Design the lid over the coin cell of a hand-held gauge. A coin must open it; fingers must not. Depths are from the gauge's front face.

The lid sits in a round well, 18.8 mm across and 2.8 mm deep. The well's floor is a ledge with a 14.7 mm hole, and its underside is at 4.0 mm. Two opposite notches, 5.5 mm wide and reaching 8.3 mm from the centre, let something pass the ledge. Below it there is room to turn 60 degrees clockwise from the notches, seen from the front, as far as fixed stops, out to 8.9 mm from the centre.

An O-ring of 15.5 x 1.5 mm lies on the ledge and must be squeezed to keep out dust. The cell is 12.5 mm across, and its top belongs at 5.6 mm. A spring contact pushes it up with as much as 0.9 N, and the lid has to hold it down. 10,000 lids are needed each year.

The notches and stops call for a bayonet. The lid is moulded in ABS, with two slides for its lugs.

The flange is 18.5 mm across and 1.6 mm thick and lies flush, so fingers find no edge. It leaves 1.2 mm above the ledge, which squeezes the 1.5 mm ring by 0.3 mm. The ring's friction also keeps the lid from turning back.

Each lug is 5 mm wide and reaches 0.75 mm under the ledge. Its leading 2 mm slopes by 0.5 mm, more than the squeeze, so turning the lid draws it down.

A skirt with an 11.2 mm bore reaches down 5.6 mm and bears on the outer 0.65 mm of the cell's top.

The coin slot is 2 mm wide and 1.6 mm deep in the middle, with 1.2 mm of plastic left below. Arrows show the way to open. The gate is under one lug, out of sight.

The model, in CadQuery:

```python
"""Battery cap. z points out of the gauge's front face, which lies at z = 18, so a depth is 18 - z."""

from math import cos, radians, sin
import cadquery as cq

face_z = 18
cap_d = 18.5
cap_t = 1.6
coin_slot = (11.5, 2)
ledge_z, skirt_d, skirt_z, lug_r, lug_w, lug_ramp = (14, 15.2), 14.4, 12.4, 8.1, 5, (2, 0.5)
skirt_bore = 11.2
skirt_roof = 15.2


def polar(r, angle):
    return (r * cos(radians(angle)), r * sin(radians(angle)))


def turned(*profile):
    """A solid about z through (diameter, z) points."""
    return (
        cq.Workplane("XZ")
        .polyline([(d / 2, z) for d, z in profile])
        .close()
        .revolve(360, (0, 0), (0, 1))
    )


def make_cap():
    flange_z, w = face_z - cap_t, lug_w / 2
    cap = turned((0, skirt_roof), (skirt_bore - 0.1, skirt_roof), (skirt_bore, skirt_z), (skirt_d - 0.1, skirt_z),
                 (skirt_d, flange_z), (cap_d, flange_z), (cap_d, face_z - 0.2), (cap_d - 0.4, face_z), (0, face_z))

    # bayonet lugs, whose ramps draw the cap down onto its seal
    lug = (
        cq.Workplane("YZ")
        .polyline([(-w, skirt_z), (w, skirt_z), (w, ledge_z[0]), (lug_ramp[0] - w, ledge_z[0]), (-w, ledge_z[0] - lug_ramp[1])])
        .close()
        .extrude(cap_d)
        .intersect(turned((skirt_d - 0.6, 0), (2 * lug_r, 0), (2 * lug_r, face_z), (skirt_d - 0.6, face_z)))
    )
    cap = cap.union(lug).union(lug.rotate((0, 0, 0), (0, 0, 1), 180))

    # coin slot
    cap = cap.cut(cq.Workplane("XZ", origin=(0, 0, face_z + 9.6)).circle(11.2).extrude(coin_slot[1] / 2, both=True))
    cap = cap.cut(cq.Workplane("XY", origin=(0, 0, face_z)).box(*coin_slot, 1.2))

    # arrows toward open
    for a in (90, 270):
        arrow = (
            cq.Workplane("XY", origin=(0, 0, face_z))
            .moveTo(*polar(7.9, a))
            .threePointArc(polar(7.9, a + 34), polar(7.9, a + 68))
            .lineTo(*polar(6.7, a + 48))
            .lineTo(*polar(7.3, a + 48))
            .threePointArc(polar(7.3, a + 24), polar(7.3, a))
            .close()
            .extrude(-0.3)
        )
        cap = cap.cut(arrow)
    return cap


result = make_cap()
```
